A rotorcraft's leg slants outward by 30° from plumb, but its foot pad must sit flat. This part joins the two. Datum: the point where the leg's axis meets the pad's vertical axis.

- Leg: carbon tube with an 8 mm bore. Its mouth is 7 mm up the slanted axis, and the bore is free beyond.
- Pad: an 8 mm socket, 8 deep, with its floor 30 mm below the datum. The ground is 32 mm below.
- Worst landing: 220 N upward and 110 N sideways at the ground.
- Both joints must stay tight from 20 down to −90 °C.
- Six a year.

One bent rod does the job without a joint at the kink. Standard 5/16 inch bar, 7.94 mm, slips into both 8 mm bores and leaves a thin gap for adhesive.

The worst bending is at the tube's mouth: 110 N × 38 mm plus 220 N × 3.5 mm makes 5 N m, or 100 MPa on a modulus of 49 mm³. Titanium grade 2 yields at about 275 MPa and bends cold. It also shrinks little: 0.008 mm across the rod over 110 K, where aluminium would shrink 0.02 and pull at the bond.

A bend of 20 mm radius uses up 5.4 mm on each side of the kink, so the rod is straight again before it enters the tube. It goes 20 mm into the tube, two and a half diameters, and fills the pad's socket to its floor.

The part in FreeCAD (millimetres):

```python
"""Ankle. Its origin is the kink; the leg comes down from -x."""

import FreeCAD as App
import Part
from FreeCAD import Vector
from math import cos, radians, sin, tan

FOOT_Z = -555
ANKLE_Z = -523
SPLAY = 30
ANKLE_D, ANKLE_BEND, ANKLE_BARE, ANKLE_SOCKET = 7.94, 20, 7, 20  # 5/16 inch rod


def polar(radius, angle):
    return radius * cos(radians(angle)), radius * sin(radians(angle))


ANKLE_DROP = ANKLE_Z - FOOT_Z - 2  # from the kink to the floor of the pad's socket

tangent = ANKLE_BEND * tan(radians(SPLAY / 2))  # from the kink to each end of the bend

lower = Part.makeCylinder(ANKLE_D / 2, ANKLE_DROP - tangent, Vector(0, 0, -ANKLE_DROP))

circle = Part.makeCircle(ANKLE_D / 2, Vector(0, 0, -tangent), Vector(0, 0, 1))
bend = Part.Face(Part.Wire(circle)).revolve(
    Vector(-ANKLE_BEND, 0, -tangent), Vector(0, -1, 0), SPLAY
)

x, z = polar(tangent, 90 + SPLAY)
upper = Part.makeCylinder(
    ANKLE_D / 2, ANKLE_BARE + ANKLE_SOCKET - tangent, Vector(x, 0, z), Vector(x, 0, z)
)

result = lower.multiFuse([bend, upper]).removeSplitter()
Part.show(result)
```
